This is the pump rotor of a battery pool robot. It should move 6.4 m³/h against 7.5 kPa, driven directly by a motor rated 0.12 N m at 2,900 rpm, anticlockwise from above.

Heights from the pump deck's upper face:
- Water comes up through a 29 mm hole in the deck, on the axis. A raised ring, 44.5 mm inside, stands 1 mm high round it.
- The shaft is 5 mm, with a flat that leaves 4.5 mm from height 0 up. It ends at 15.5, tapped M2.5.
- The fixed cage round the rotor has a bore of at least 55 mm and a roof at 19.5. A 6.4 mm pocket on the axis goes up to 21.4.

Water leaves sideways, all round. It is filtered to 50 microns and chlorinated. Owners must be able to change the rotor with a screwdriver. We need 30,000 a year.

The duty is 13 W of water power. At 0.11 N m the shaft gives 33 W, so 40% efficiency is enough, and a simple open rotor should reach it; the flow is still to be tested.

Open vanes under a back plate come straight out of a two-part mould, where a second shroud would need another piece. I use glass-filled polypropylene: stiff, and at ease in chlorine.

The plate is 42 mm across and 2 mm thick. Six vanes hang 15.5 mm from it and clear the deck by 1 mm. They curve backward, which keeps the torque from climbing steeply with flow, and they thin toward the free edge for release. The plate's top is at 18.5, 1 mm under the roof.

The hub fits the shaft and its flat closely over the top 7 mm only; below that the bore is relieved, so it slides on easily. An M2.5 screw through the top holds it, with its head in the roof's pocket.

The model, in CadQuery:

```python
"""Impeller. Open radial impeller with backward-curved vanes; it turns anticlockwise from above, and lifts 6.4 m3/h by 7.5 kPa for 0.11 N m.
z counts up from the pool floor, and the pump deck's upper face lies at z = 174.5; the robot's front is toward -y."""

from math import cos, degrees, radians, sin, sqrt, tan
import cadquery as cq

DRAFT = tan(radians(1))
IMPELLER_R, IMPELLER_VANES, IMPELLER_Z = 21, 6, (175.5, 191, 193)  # vane tips, back plate, top
IMPELLER_SWEEP = [(9, 0), (14.8, -40), (IMPELLER_R - 0.5, -72)]  # radius and bearing along a vane
SHAFT_D, SHAFT_FLAT, SHAFT_END = 5, 4.5, 190


def polar(r, bearing):
    """The point r from the axis; bearings count from the front toward +x."""
    return r * sin(radians(bearing)), -r * cos(radians(bearing))


def turn(profile):
    """Revolves a profile of (r, z) corners about Z."""
    return cq.Workplane("XZ").polyline(profile).close().revolve(360, (0, 0), (0, 1))


def pin(d, z0, z1, draft=DRAFT):
    """A boss or cored hole of diameter d at z0, narrower toward z1."""
    high = z1 - z0
    return cq.Workplane(obj=cq.Solid.makeCone(d / 2, d / 2 - draft * high, high, cq.Vector(0, 0, z0)))


tips, back, top = IMPELLER_Z


def vane_section(z, thick):
    a, b = [[polar(r, b + s * degrees(thick / r)) for r, b in IMPELLER_SWEEP] for s in (-0.9, 0.9)]
    return (
        cq.Workplane("XY", origin=(0, 0, z))
        .moveTo(*a[0])
        .threePointArc(a[1], a[2])
        .lineTo(*b[2])
        .threePointArc(b[1], b[0])
        .close()
        .val()
    )


vane = cq.Workplane(
    obj=cq.Solid.makeLoft([vane_section(tips, 1.7), vane_section(back, 2.4)], True)
).intersect(turn([(9.3, back), (11, tips), (IMPELLER_R - 1, tips), (IMPELLER_R - 0.7, back)]))

impeller = turn([(0, tips), (4.9, tips), (5.3, back), (IMPELLER_R, back), (IMPELLER_R, top), (0, top)])
for k in range(IMPELLER_VANES):
    impeller = impeller.union(vane.rotate((0, 0, 0), (0, 0, 1), k * 360 / IMPELLER_VANES))

# the motor shaft and its flat
shaft_r, flat = SHAFT_D / 2 + 0.05, SHAFT_FLAT - SHAFT_D / 2 + 0.05
half = sqrt(shaft_r**2 - flat**2)
shaft = (
    cq.Workplane("XY", origin=(0, 0, tips))
    .moveTo(flat, -half)
    .lineTo(flat, half)
    .threePointArc((-shaft_r, 0), (flat, -half))
    .close()
    .extrude(SHAFT_END - tips)
)

result = (
    impeller.cut(shaft)
    .cut(pin(SHAFT_D + 0.4, tips, SHAFT_END - 7))
    .cut(pin(SHAFT_D + 1.2, tips, tips + 0.5, 1))
    .cut(cq.Workplane("XY", origin=(0, 0, SHAFT_END)).circle(2.8 / 2).extrude(top - SHAFT_END))
)
```
